Two round connectors must be mounted on the front of a motor's terminal box, on a panel that can be taken off with its wires attached.

Datum is the panel's centre. The box offers a flat face about 132 to 134 mm wide, with an opening 112 by 47 centred on the datum and M3 threads at x ±54, y ±28.5. A 2 mm rubber gasket, only 4 mm wide along the long edges between the screws, lies between and must be squeezed evenly; each screw pulls with about 720 N.

The larger connector sits at x 29: body 41 mm, flange 50.8 square, four M3 screws on a 39.7 square. The smaller sits at x −23.5: body 28.5, flange 38.1, screws on a 29.4 square. Both are screwed on from the front, each over a flat gasket, and there is no access for nuts behind most of them. The larger connector carries up to 180 V, so the panel must be earthed: a wire from the box ends in a ring terminal behind the panel, on the larger connector's screw at x 9.15, y −19.85. Plugs and cables add about 30 N. Coolant splashes it. 1,500 a year are required.

A flat panel with round holes suits laser cutting, and 1,500 a year does not call for a punching tool. The material is DC01 sheet, tumbled to take off burrs and painted against coolant.

Stiffness sets the thickness. The screws stand 108 mm apart, and between them only the panel presses the gasket. At 3 mm steel keeps it pressed midway, helped by a gasket only 4 mm wide there, but clearly less than at the screws, so the even squeeze is missed: even pressure would bow the panel by about 0.35 mm, as much as the gasket is squeezed. The panel must become 6 mm thick, which cuts that bow to an eighth; it then needs S235 plate, as DC01 ends at 3 mm, and longer screws at the corners and the earth terminal. Even 3 mm gives the connectors' M3 screws six turns of thread, so no nuts are needed behind, except one on a longer screw that holds the earth terminal. A serrated washer between terminal and panel bites through the paint.

The outline is 134 by 67 mm with 4 mm corners. It covers the opening by 11 mm at the sides and 10 mm above and below, which leaves a land for the gasket and puts the screw holes 5 mm from the long edges.

Holes of 42 and 29.5 mm clear the connector bodies by 1 mm in diameter. The eight holes round them are tapped M3; the four at the corners are 3.4 mm clearance holes.

CAD program (CadQuery, mm):

```python
"""Connector plate."""

import cadquery as cq

CLEARANCE = {3: 3.4, 4: 4.5, 5: 5.5, 6: 6.6, 8: 9}
PLATE_W, PLATE_H, PLATE_T, PLATE_R, PLATE_SCREW_X, PLATE_EDGE = 134, 67, 3, 4, 54, 5
POWER = dict(x=29, flange=50.8, screws=39.7, thread=44.45, hole=42, rings=((4, 5, 1.6), (10, 13, 2.4)))
SIGNAL = dict(x=-23.5, flange=38.1, screws=29.4, thread=31.75, hole=29.5, rings=((1, 0, 1.6), (5, 4.2, 1.6), (11, 8.8, 1.6)))


def square_of(w, h, x=0, y=0):
    """The four corners of a rectangular hole pattern."""
    return [(x + i * w / 2, y + j * h / 2) for i, j in ((1, 1), (-1, 1), (-1, -1), (1, -1))]


PLATE_HOLES = square_of(2 * PLATE_SCREW_X, PLATE_H - 2 * PLATE_EDGE)
RECEPTACLE_HOLES = [p for r in (POWER, SIGNAL) for p in square_of(r["screws"], r["screws"], r["x"])]

plate = (
    cq.Workplane("XY")
    .rect(PLATE_W, PLATE_H)
    .extrude(PLATE_T)
    .edges("|Z")
    .fillet(PLATE_R)
)

for receptacle in (POWER, SIGNAL):
    plate = (
        plate.faces(">Z")
        .workplane(origin=(0, 0, PLATE_T))
        .center(receptacle["x"], 0)
        .hole(receptacle["hole"])
    )

plate = (
    plate.faces(">Z")
    .workplane(origin=(0, 0, PLATE_T))
    .pushPoints(PLATE_HOLES)
    .hole(CLEARANCE[3])
    .faces(">Z")
    .workplane(origin=(0, 0, PLATE_T))
    .pushPoints(RECEPTACLE_HOLES)
    .hole(3)
)

result = plate
```
